- A cabinet has two sliding doors. At each side their arms, 1.5 mm sheet, run up and down through a tall opening that a guest could reach into. Three of these upright strips a side must close it so far that no gap beside an arm exceeds 8 mm.
- The two arms' planes are 17 mm apart, and one strip stands between them.
- Below, the strip stands on a 3 mm aluminium floor. Above, it ends in a 3 mm top sheet whose underside is 667 mm over the floor. The top sheet goes on last and may be cut to suit.
- Load: a guest's touch.
- Seen whenever a door is open; wiped often.
- 12,000 a year, all alike.

A constant section 12,000 times over is a job for an extrusion, sawn to length with no further machining. Aluminium 6063-T6, anodised black, stays inconspicuous and wipes clean.

Between the arms there is 17 - 1.5 = 15.5 mm of room. A strip 10 mm wide fits there with 5.5 mm of running clearance in all. The section is an angle with legs of 10 and 15 mm, 1.5 mm thick, so it also closes the view sideways.

A screw port in the corner takes a 3.5 mm tapping screw from below in its 2.8 mm bore. The port is slit open, so the die needs no core.

One screw alone would let the strip turn. At 669.5 mm long it therefore reaches 2.5 mm into the top sheet, where a hole of its own shape holds it. That leaves the upper end without a fastener.

CAD program (build123d, mm):

```python
"""Finger guard, upright along z. The origin is the angle's outer corner at half the strip's length, so the floor's top lies at z = -STRIP_L / 2."""

from build123d import *

FLOOR_Z, FRAME_T = 255, 3
FLOOR_TOP = FLOOR_Z + FRAME_T
TOP_Z = 925
TOP_TOP = TOP_Z + FRAME_T
STRIP_W = 10
STRIP_DEPTH = 15
STRIP_T = 1.5
STRIP_PORT_D = 6.4
STRIP_PILOT = 2.8
STRIP_L = TOP_TOP - FLOOR_TOP - 0.5


def pierce(points, d):
    """Round holes in the sketch."""
    with Locations(points):
        Circle(d / 2, mode=Mode.SUBTRACT)


def outline(*corners):
    """A closed outline; a third number rounds that corner."""
    turning = sum(a[0] * b[1] - b[0] * a[1] for a, b in zip(corners, corners[1:] + corners[:1]))
    with BuildSketch() as shape:
        Polygon(*[c[:2] for c in (corners if turning > 0 else corners[::-1])], align=None)
        for u, v, radius in (c for c in corners if len(c) == 3):
            fillet(shape.vertices().sort_by_distance((u, v, 0))[0], radius)
    return shape.sketch


STRIP_PORT = (STRIP_PORT_D / 2, -STRIP_PORT_D / 2)


def finger_guard_section():
    """An angle with an open screw port in its corner"""
    with BuildSketch() as section:
        add(outline((0, 0, 1), (STRIP_W, 0, 0.5), (STRIP_W, -STRIP_T, 0.5), (STRIP_PORT_D, -STRIP_T, 0.5), (STRIP_PORT_D, -STRIP_PORT_D, STRIP_PORT_D / 2),
                    (STRIP_T, -STRIP_PORT_D, 0.5), (STRIP_T, -STRIP_DEPTH, 0.5), (0, -STRIP_DEPTH, 0.5)))
        pierce([STRIP_PORT], STRIP_PILOT)
        with Locations(Pos(STRIP_PORT) * Rot(0, 0, -45)):
            Rectangle(STRIP_PORT_D, STRIP_PILOT / 2, align=(Align.MIN, Align.CENTER), mode=Mode.SUBTRACT)
    return section.sketch


with BuildPart() as guard:
    extrude(finger_guard_section(), STRIP_L / 2, both=True)

result = guard.part
```
